Design the blade that joins one solid wire to a circuit board without stripping it. The wire has a conductor of 0.5 to 0.65 mm and crosses the blade's plane at 45 degrees. Measured from the board's front face, it is pushed toward the board until its middle lies at x = 10.7 mm, with about 20 N. The board is 1.6 thick with a plated hole of 0.7, and a recess in front leaves 0.6 for anything that comes through. A plastic housing surrounds the blade from x = 8.4 to 13.5 with a slit 2.8 x 0.55, narrowing to 2.7 x 0.46 toward the board. No soldering is possible on this side. Our dies punch no slot narrower than 0.8 of the strip's thickness. The line carries 0.3 A, and the yearly need is 8,000,000.

Phosphor bronze 0.3 mm thick gives springy tines, and tin plating suits both the copper and the board's hole. Everything is punched flat, with no bends.

The wire slot is 0.4 wide, narrower than the thinnest conductor. Because the wire crosses at 45 degrees, it sees only 0.4 x 0.707 - 0.3 x 0.707 = 0.07 mm. The slot runs from x = 7.6 to 11.7, so the seated wire lies 1.0 below its mouth. Above that a flare, 1.7 wide at the tip, centres the wire. The blade is 2.6 wide, and the housing's slit backs the tines when they spread.

Since it can't be soldered, the tail is a press fit. Its legs stand 0.8 across beside an eye of 0.24, the narrowest our dies allow in this strip. Corner to corner the tail measures 0.85, so the 0.7 hole squeezes it by 0.15. The solid metal at the ends of the eye can't give, so it has to pass the hole freely. `NEEDLE_W` is therefore 0.55, which keeps the solid metal within 0.68 corner to corner and leaves the squeeze to the legs. At 0.72 it would measure at least 0.78 and plough some 0.04 into the hole's plating on each side. A neck 1.2 wide ends in shoulders that land on the board and take the 20 N.

The part in OpenSCAD (millimetres):

```openscad
// IDC contact. The board's front face lies at x = 12.0 here.

$fn = 96;

BOARD_X = [12.0, 13.6];
BOARD_MID = (BOARD_X[0] + BOARD_X[1]) / 2;
TAIL_OUT = 0.5;
IDC_T = 0.3;
IDC_W = 2.6;
IDC_TIP = 25.2;
IDC_SLOT = 0.4;  // IEC 60352-4: narrower than the thinnest conductor, however it lies
IDC_SLOT_X = [19.6, 23.7];
IDC_SLOT_R = IDC_SLOT / 2 - 0.01;
NECK_W = 1.2;  // press-in tail, IEC 60352-5; its solid metal clears the hole
NECK_END = 18.0;
NEEDLE_W = 0.55;
NEEDLE_EYE = 0.24;
BULGE_W = 0.8;  // the legs beside the eye stand out, and the board's hole squeezes them
BULGE_L = 0.5;

function across(size) = [-size / 2, size / 2];

// One half, from the tail to the rounded foot of the slot.
function idc_outline() = [
    [BOARD_X[0] - TAIL_OUT, 0.12],
    [BOARD_X[0] + 0.1, NEEDLE_W / 2],
    for (x = across(BULGE_L)) [BOARD_MID + x, BULGE_W / 2],
    [BOARD_X[1], NEEDLE_W / 2],
    [BOARD_X[1], NECK_W / 2],
    [NECK_END, NECK_W / 2],
    [NECK_END + 0.7, IDC_W / 2],
    [IDC_TIP - 0.5, IDC_W / 2],
    [IDC_TIP, IDC_W / 2 - 0.2],
    [IDC_TIP, IDC_W / 2 - 0.45],
    [IDC_SLOT_X[1], IDC_SLOT / 2],
    for (i = [0 : $fn / 4])
        let (a = 90 + i * 360 / $fn)
        [IDC_SLOT_X[0] + IDC_SLOT_R * (1 + cos(a)),
         IDC_SLOT / 2 - IDC_SLOT_R * (1 - sin(a))]
];

module eye() {
    translate([BOARD_MID, 0])
        hull()
            for (x = across(BOARD_X[1] - BOARD_X[0] - 2 * NEEDLE_EYE))
                translate([x, 0])
                    circle(d = NEEDLE_EYE);
}

module idc() {
    half = idc_outline();
    linear_extrude(height = IDC_T, center = true)
        difference() {
            polygon(concat(
                half,
                [for (i = [len(half) - 1 : -1 : 0]) [half[i][0], -half[i][1]]]
            ));
            eye();
        }
}

idc();
```
